One screw holds the top of a laser chiller's filter cover, and users undo it with their fingers every month. It passes a 1.5 mm tab and a 1.5 mm panel, both with 5.5 mm holes, and enters a fixed M4 nut whose thread runs from 3.6 to 6.5 mm below the tab's outer face. The load is only the light cover and its foam filter, but the screw is touched, so it must conduct to the earthed nut; 2,000 a year are needed.

Fingers need a head they can grip, and earthing calls for bare metal, so I turn it from free-cutting brass and leave it uncoated. It comes complete from bar and is tumbled to take off the burrs.

The head is 10 mm across and 4 mm high with 32 straight grooves, enough for a finger-tight M4. The shank is 8 mm long. It fills the nut's 2.9 mm of thread, about four turns, and ends 1.5 mm beyond it.

The first 2 mm under the head are necked to 3 mm. The thread can then run out cleanly, and this plain length lies inside the tab and panel, where no thread is needed. A 0.6 mm chamfer at the tip helps it find the nut through two loose holes.

CAD program (CadQuery, mm):

```python
"""Thumb screw."""

import cadquery as cq

THUMB_D = 10
THUMB_H = 4
THUMB_L = 8
THUMB_NECK = 3
THUMB_RELIEF = 2
THUMB_CHAMFER = 0.6
KNURLS, KNURL_H = 32, 0.25

r, c = THUMB_D / 2, THUMB_CHAMFER
body = (
    cq.Workplane("XZ")
    .polyline([
        (0, -THUMB_L), (2 - c, -THUMB_L), (2, c - THUMB_L), (2, -THUMB_RELIEF), (THUMB_NECK / 2, -THUMB_RELIEF),
        (THUMB_NECK / 2, 0), (r, 0), (r, THUMB_H - c), (r - c, THUMB_H), (0, THUMB_H),
    ])
    .close()
    .revolve(360, (0, 0, 0), (0, 1, 0))
)

# straight knurl
knurl = (
    cq.Workplane("XY")
    .polarArray(r, 0, 360, KNURLS)
    .polygon(4, 2 * KNURL_H)
    .extrude(THUMB_H)
)

result = body.cut(knurl)
```
